We need the piece that stops a robot's turret at the end of its swing. It hangs from the turret in a vertical socket, 32 mm bore and 45 deep, 225 mm from the swing axis. Take the socket's mouth as zero. An M8 set screw comes in from the side, 25 above the mouth. A fixed rib on the base passes below, its top edge 45 under the mouth. A bought polyurethane bush, 32 x 44 x 30, must take the first touch. The base's round neck lies 29 from the socket's axis, and the top of its body 90 below the mouth. With the turret a quarter turn from mid-swing, the socket is at the base's side, where that body ends 26 short of the socket's axis and the space below is open.

The drive can push with 22 kN, and that must leave the piece serviceable. A full-speed crash brings 1,240 J, which must not reach the castings as a hard blow. Afterwards a fitter changes the piece from outside. It sees dust and splashes. 300 a year.

A crash of 1,240 J is too much for a stiff stop, so this pin is meant to bend. I turn it from S355, which is tough and cheap, and zinc it. At 31.9 mm it slides into the socket. Its plastic moment is 31.9³/6 × 355 = 1.9 kN m, so bending by 37 degrees (0.65 rad) takes about 1,240 J.

Over the rib's edge, 45 below the mouth, it gives way at about 43 kN. If the bush spreads the load, the lever is 56 and the figure is 34 kN. But the head stands only 2 behind the bush. Once the bush is squeezed that far, the head meets the rib, the lever is 71 and the figure is 27 kN. All three lie above the drive's 22 kN. At the head that push gives 1.56 kN m, and the surface yields from 1.13, but the inner half of the section stays elastic and the pin keeps its shape to within 0.1.

A head 40 across and 6 thick, starting 68 below the mouth, carries the bush from 38 to 68, so it faces the rib. In the socket, a groove 10 wide and 0.95 deep takes the set screw's tip. The pin can't drop out, and any burr from the screw stays below the sliding diameter.

The pin must drop 45 to leave the socket, and over the base's body it has only 16. So the fitter first swings the turret a quarter turn from the middle, where the bush passes the body by 4, then backs out the set screw and draws the pin down.

The model, in build123d:

```python
"""Stop pin. z = 0 is the socket's mouth, and +z points down, out of the socket."""

import math
from typing import NamedTuple
from build123d import *

FLOOR = Location()
LEAD, SEAL_LEAD = 0.5, 15  # a lead-in chamfer, and the angle of one that a seal's lip passes over
MILLED_FIT = 0.1
DRILL_POINT, TWIST_POINT = 140, 118  # on the machines, and in a jig
PITCH = {3: 0.5, 4: 0.7, 5: 0.8, 6: 1, 8: 1.25, 10: 1.5, 12: 1.75, 16: 2, 20: 1.5}  # M20 is a cable gland's
TAP_DRILL = {3: 2.5, 4: 3.3, 5: 4.2, 6: 5, 8: 6.8, 10: 8.5, 12: 10.2, 16: 14, 20: 18.5}
CLEARANCE = {3: 3.4, 4: 4.5, 5: 5.5, 6: 6.6, 8: 9, 10: 11, 12: 13.5, 16: 17.5}
COUNTERBORE = {4: 8, 5: 10, 6: 11, 8: 14, 10: 18, 12: 19}
WAYS = {"+X": (1, 0, 0), "-X": (-1, 0, 0), "+Y": (0, 1, 0), "-Y": (0, -1, 0), "+Z": (0, 0, 1), "-Z": (0, 0, -1)}
CENTRE = (0, 0)


def point(side, level, spot=CENTRE):
    """A point from its level along an axis and its two other coordinates, in x, y, z order."""
    xyz = list(spot)
    xyz.insert("XYZ".index(side[-1]), level)
    return xyz


def on(side, level, spot=CENTRE, turn=0):
    """The place at that point whose z looks along side."""
    across = WAYS["+Y" if side[1] == "X" else "+X"]
    return Plane(point(side, level, spot), x_dir=across, z_dir=WAYS[side]).location * Rot(0, 0, turn)


def rectangle(us, vs, r=0):
    return [(us[0], vs[0], r), (us[1], vs[0], r), (us[1], vs[1], r), (us[0], vs[1], r)]


def outline(corners, axis="Z", level=0):
    """A sketch across the axis through corners (u, v) or (u, v, radius)."""
    spots = [Vector(*point(axis, level, c[:2])) for c in corners]
    ends, edges = [], []
    for k, (corner, here) in enumerate(zip(corners, spots)):
        radius = corner[2] if len(corner) > 2 else 0
        back, ahead = ((spots[(k + n) % len(spots)] - here).normalized() for n in (-1, 1))
        half = math.radians(back.get_angle(ahead)) / 2
        run = radius / math.tan(half) if radius else 0
        ends.append((here + back * run, here + ahead * run))
        if radius:
            crown = here + (back + ahead).normalized() * (radius / math.sin(half) - radius)
            edges.append(Edge.make_three_point_arc(ends[-1][0], crown, ends[-1][1]))
    edges += [Edge.make_line(a[1], b[0]) for a, b in zip(ends, ends[1:] + ends[:1]) if (a[1] - b[0]).length > 1e-6]
    return Face(Wire.combine(edges)[0])


def prism(sketch, axis, start, end, draft=0, mode=Mode.ADD):
    """Extrudes corners, or a sketch that lies at start, to end; it narrows by the draft."""
    face = outline(sketch, axis, start) if isinstance(sketch, list) else sketch.faces()[0]
    way = Vector(WAYS[("+" if end > start else "-") + axis])
    extrude(face if face.normal_at().dot(way) > 0 else -face, abs(end - start), taper=draft, mode=mode)


def revolved(corners, axis="Z", spot=CENTRE, mode=Mode.ADD):
    """Revolves corners (r, level) about the axis through spot."""
    place = on("+" + axis, 0, spot)
    revolve(outline(corners, "Y").moved(place), Axis(place.position, WAYS["+" + axis]), mode=mode)


def disc(d, axis, start, end, spot=CENTRE, bore=0, mode=Mode.ADD):
    revolved(rectangle((bore / 2, d / 2), (start, end)), axis, spot, mode)


PORT_PITCH = {10: 1, 14: 1.5}
PORT_DEPTH = 12


def pilot_hole(cut):
    """Diameter and full depth of the drill that goes before a tap or reamer."""
    if cut.kind == "port":
        return cut.d - PORT_PITCH[cut.d], cut.depth
    if cut.kind == "tap":
        return TAP_DRILL[cut.d], cut.depth + (0 if cut.through else 3 * PITCH[cut.d])
    return cut.d - 0.2, cut.depth + (0 if cut.through else 1.5)


def cavity(cut):
    """The section (r, z) of what a round feature takes away; z = 0 is its level."""
    r, depth = cut.d / 2, cut.depth
    if cut.kind == "face":
        return rectangle((cut.spigot / 2, r), (0, depth))
    if cut.kind == "bore" and cut.lead:
        return [(0, 0), (r + cut.lead, 0), (r, -cut.lead), (r, -depth), (0, -depth)]
    if cut.kind == "clear":
        r = CLEARANCE[cut.d] / 2
        head = [(COUNTERBORE[cut.d] / 2, 0), (COUNTERBORE[cut.d] / 2, -cut.sunk)] if cut.sunk else []
        return [(0, 0), *head, (r, -cut.sunk), (r, -depth), (0, -depth)]
    if cut.kind == "port" or cut.kind in ("tap", "ream") and not cut.through:
        d, end = pilot_hole(cut)
        depth = PORT_DEPTH if cut.kind == "port" else depth
        tip = 0 if cut.through else d / 2 / math.tan(math.radians((TWIST_POINT if cut.kind == "port" else DRILL_POINT) / 2))
        return [(0, 0), (r, 0), (r, -depth), (d / 2, -depth), (d / 2, -end), (0, -end - tip)]
    return rectangle((0, r), (-depth, 0))


def machine(cuts, frame=FLOOR):
    """Takes the features out of the part, one after the other; holes may lie in a frame of their own."""
    for cut in cuts:
        if cut.rim:
            prism(cut.rim, cut.side[1], cut.level, cut.below(-cut.depth), mode=Mode.SUBTRACT)
        else:
            tool = Solid.revolve(outline(cavity(cut), "Y"), 360, Axis.Z)
            with Locations(*[frame * on(cut.side, cut.level, spot) for spot in cut.spots]):
                add(tool, mode=Mode.SUBTRACT)


class Turned(NamedTuple):
    """A piece turned about z: rows of (diameter, where it ends), outside and inside, and grooves (diameter, from, to).
    ramp: a row whose end runs down to a diameter at a seal's lead-in angle."""

    start: float
    outside: list
    inside: list = ()
    grooves: list = ()
    ramp: tuple = (None, 0)

    @property
    def end(self):
        return self.outside[-1][1]

    def contour(self, inside=False):
        """Corners (r, z) along the outside or the bore, with a lead-in on every edge."""
        rows, out = (self.inside, -1) if inside else (self.outside, 1)
        if not rows:
            return [(0, self.start), (0, self.end)]
        corners = []
        for k, (d, end) in enumerate(rows):
            start = rows[k - 1][1] if k else self.start
            drops = [out * (d - rows[n][0]) / 2 if 0 <= n < len(rows) else 2 * LEAD for n in (k - 1, k + 1)]
            a, b = (min(LEAD, (end - start) / 3) if drop > 1.5 * LEAD else 0 for drop in drops)
            r, run = d / 2, b
            if k == self.ramp[0] and not inside:
                b = r - self.ramp[1] / 2
                run = b / math.tan(math.radians(SEAL_LEAD))
            corners += [(r - out * a, start)] + [(r, start + a)] * bool(a) + [(r, end - run)] * bool(b) + [(r - out * b, end)]
        return corners


def turn(piece):
    revolved(piece.contour() + piece.contour(inside=True)[::-1])
    for d, start, end in piece.grooves:
        disc(d + 10, "Z", start, end, bore=d, mode=Mode.SUBTRACT)


STOP_D = 32
STOP_SOCKET = 45
STOP_PIN = Turned(-STOP_SOCKET, [(STOP_D - MILLED_FIT, 68), (40, 74)], grooves=[(STOP_D - 2, -30, -20)])
piece = STOP_PIN
cuts = ()

with BuildPart() as part:
    turn(piece)
    machine(cuts)

result = part.part
```
